A vibrating plate is towed by two brackets, each standing on a pair of rubber mounts. This piece is the bracket's base, 300 a year.

The mounts are 73 mm apart, 30 mm across at the top, each with an M8 threaded hole facing up. Two upright cheeks of 3 mm steel are welded to the base, one along each long edge. Their inner faces must be 24 mm apart, because bearing sleeves of that length are clamped between them further forward. The cheeks start 16 mm behind the rear mount's centre and run 47 mm past the front one's.

Each bracket carries about 100 N of plate weight and up to 250 N of shaking at 60 Hz. The screws, with 14 mm heads, must be reachable from above.

Shaking at 60 Hz makes the welds the thing to look after. The base is therefore a plain strip that fits between the cheeks, with a long weld down each side and no bends.

Its width is 24 mm, so the strip itself spaces the cheeks correctly while they are welded. It is 105 mm long, 16 mm past each screw. Lengthwise, that covers the 30 mm mounts with 1 mm to spare and starts level with the cheeks.

I laser-cut it from 3 mm S235, like the cheeks in thickness. Held along both edges, it spans only 24 mm and hardly bends. Two 9 mm holes, 73 mm apart, take the M8 screws with a little room for the rubber's tolerance. The screw heads have 5 mm free on each side, and a hex key reaches them from above.

The part in FreeCAD (millimetres):

```python
"""Plate arm foot. x runs forward from the vibrating plate's trailing edge, 102 mm behind the rear mount's centre; z = 0 is the underside, which lies on the mounts."""

import FreeCAD as App
import Part
from FreeCAD import Vector

SHEET = 3
CLEAR = {3: 3.4, 4: 4.5, 5: 5.5, 6: 6.6, 8: 9, 10: 11, 12: 13}
SADDLE_STUD_U = (102, 175)
LINK_GAP = 24

start = SADDLE_STUD_U[0] - 16
end = SADDLE_STUD_U[1] + 16
screws = SADDLE_STUD_U

strip = Part.makeBox(end - start, LINK_GAP, SHEET, Vector(start, -LINK_GAP / 2, 0))
for x in screws:
    strip = strip.cut(Part.makeCylinder(CLEAR[8] / 2, SHEET + 2, Vector(x, 0, -1)))

result = strip
Part.show(result)
```
